The gear pins in a small servo are fixed at their lower ends. Their upper ends need a firm seat in the glass-filled nylon case, which the owner lifts off to change gears.

- Pin: hardened steel, 1.5 h6, entering from below and ending 0.25 mm short of the hole's end. It must slide in and out by hand.
- Case: a blind round hole, 3.0 mm across and 2.0 mm deep, in a 5 mm boss.
- Load: up to 60 N across the pin, changing direction each time the servo reverses.
- Slack here adds to the servo's free play, so keep it near 0.01 mm.
- Greased, inside a closed case.
- 100,000 a year; they are fed to assembly by machine.

The pin is 1.75 mm deep in the hole. A bare nylon hole would carry 60 / (1.5 × 1.75) = 23 MPa, back and forth, and would slowly wear oval. A brass sleeve spreads the load over twice the diameter and gives the pin a metal bore.

C360 brass is turned from bar in one short cycle, which suits 100,000 a year. The outside is 3.03 mm, a 0.03 mm press in the nylon. A plain sleeve would be held by that press alone, which eases as nylon creeps, and could then turn in its hole. A fine straight knurl keys it: 24 grooves, 0.05 mm deep, rolled in the same cycle, with the crests skimmed to 3.03 mm. The flat crests keep three quarters of the outside, so between the chamfers the nylon carries 60 / (3 × 1.6 × 0.75) = 17 MPa; sharp crests would bear on far less and crush it. The bore is reamed to 1.51 mm, so the pin slides with about 0.01 mm of play.

The sleeve is 2 mm long and fills the hole. Both ends are the same: a 0.2 mm chamfer outside to start the press, and a 0.3 mm countersink inside to catch the pin as the case comes down. It can therefore be fed either way up.

The part in FreeCAD (millimetres):

```python
"""Pin seat."""

import FreeCAD as App
import Part
from FreeCAD import Vector

MOUTH = 0.3  # the countersink at each end of the bore
SEAT_BORE = 1.51
SEAT_D = 3
SEAT_L = 2
SEAT_PRESS = 0.03
SEAT_CHAMFER = 0.2
KNURL_GROOVES, KNURL_CUT = 24, 0.07  # straight V grooves, 0.05 deep, with flat crests between them
ORIGIN, UP = Vector(0, 0, 0), Vector(0, 0, 1)


def pin_bore(d, length, mouths):
    """A bore from z = 0 to length, countersunk at the heights in mouths."""
    low, high = (MOUTH * (z in mouths) for z in (0, length))
    corners = [(0, 0), (d / 2 + low, 0), (d / 2, low), (d / 2, length - high), (d / 2 + high, length), (0, length)]
    points = [Vector(x, 0, z) for x, z in dict.fromkeys(corners)]
    section = Part.Face(Part.makePolygon(points + points[:1]))
    return section.revolve(ORIGIN, UP, 360)


bore = SEAT_BORE
radius = (SEAT_D + SEAT_PRESS) / 2
start_angle = 180 / KNURL_GROOVES

part = Part.makeCylinder(radius, SEAT_L)
part = part.makeChamfer(SEAT_CHAMFER, [e for e in part.Edges if isinstance(e.Curve, Part.Circle)])
# Turn the cylinder's seam into a groove, so that it splits no crest
part = part.rotated(ORIGIN, UP, start_angle)

# Knurl: the corner of a square cuts each groove
cutter = Part.makeBox(KNURL_CUT, KNURL_CUT, SEAT_L, Vector(-KNURL_CUT / 2, -KNURL_CUT / 2, 0))
cutter = cutter.rotated(ORIGIN, UP, 45).translated(Vector(radius, 0, 0))
grooves = [cutter.rotated(ORIGIN, UP, start_angle + i * 360 / KNURL_GROOVES) for i in range(KNURL_GROOVES)]
part = part.cut(grooves)
part = part.cut(pin_bore(bore, SEAT_L, [0, SEAT_L]))

result = part
Part.show(result)
```
